- One side of the level triangular frame under a 750 kg vacuum chamber. All places are taken from the chamber's vertical axis and the floor.
- Its centreline runs 292 mm from the axis. At each end it meets the next side at 60°.
- Corners: a levelling foot's sleeve, 27.9 mm across, stands 577.4 mm from the axis, from 118 to 198 mm up. Two sides share it equally.
- A leg stands on each corner at height 198, centred 539 mm from the axis. A gusset stands across both sides at 349 mm.
- A flat cover closes each corner, 632 mm from the axis.
- One of the three sides also carries a 220 × 40 mm pad on its outer face, for a tie to the pump frame. The pad is centred 89 mm from the side's middle, at mid-height; its two M10 holes, 178 mm apart, run on into holes in the side.
- Load: 2.45 kN on each leg, coming down 252 mm from the axis.
- Dry laboratory air; 24 a year.

The load comes down well inside the feet, so this side must resist bending as well as tie the corners together. Each corner sees 2.45 kN × 0.325 m = 796 N·m. Two sides share it at an angle: 796 / √3 = 460 N·m each.

I take 80 × 80 × 4 square tube in S235, sawn, welded and powder coated. It fills the height from 118 to 198, and its section modulus of 27,800 mm³ brings the stress to 17 MPa.

Both ends are mitred at 30° to the tube's length, so that three equal pieces close the triangle. The sharp tips are cut off square to the corner at 632 mm, which leaves a flat for the cover and a beam 1,095 mm long.

Half of each 28 mm sleeve hole lies in this beam. It is bored upright after welding, so the two halves cannot end up out of line. Three 10 mm holes, 178 mm apart, cross both side walls.

The part in FreeCAD (millimetres):

```python
"""Base beam. Along y, its outer side toward +x.

The origin is the beam's middle, 292 from the chamber's axis and 158 above the floor.
"""

import math

import FreeCAD as App
import Part
from FreeCAD import Vector

FOOT_R = 577.4
BEAM = 80
BEAM_WALL = 4
BEAM_R = 292
BEAM_HOLE_PITCH = 178
BEAM_THREAD = 10
CORNER_R = 632
SLEEVE_D = 28


def bar(w, r):
    """Square bar along y with rounded long edges."""
    box = Part.makeBox(w, 2 * CORNER_R, w, Vector(-w / 2, -CORNER_R, -w / 2))
    return box.makeFillet(r, [e for e in box.Edges if e.Length > CORNER_R])


def box_tube(w, wall):
    return bar(w, 2 * wall).cut(bar(w - 2 * wall, wall))


def on_ray(r, s):
    """Point at radius r from the base's centre, toward the corner on side s."""
    a = math.radians(60 * s)
    return Vector(-BEAM_R + r * math.cos(a), r * math.sin(a), 0)


# Each end is sawn along the ray to its corner and square to that ray at CORNER_R
outline = Part.makePolygon([
    Vector(-BEAM_R, 0, 0),
    on_ray(CORNER_R, -1),
    Vector(-BEAM_R + CORNER_R / math.cos(math.radians(60)), 0, 0),
    on_ray(CORNER_R, 1),
    Vector(-BEAM_R, 0, 0),
])
outline.translate(Vector(0, 0, -BEAM))
envelope = Part.Face(outline).extrude(Vector(0, 0, 2 * BEAM))

beam = box_tube(BEAM, BEAM_WALL).common(envelope)

holes = [
    Part.makeCylinder(SLEEVE_D / 2, 2 * BEAM, on_ray(FOOT_R, s) - Vector(0, 0, BEAM))
    for s in (-1, 1)
]
holes += [
    Part.makeCylinder(BEAM_THREAD / 2, 2 * BEAM, Vector(-BEAM, k * BEAM_HOLE_PITCH, 0), Vector(1, 0, 0))
    for k in (-1, 0, 1)
]
beam = beam.cut(holes)

result = beam
Part.show(result)
```
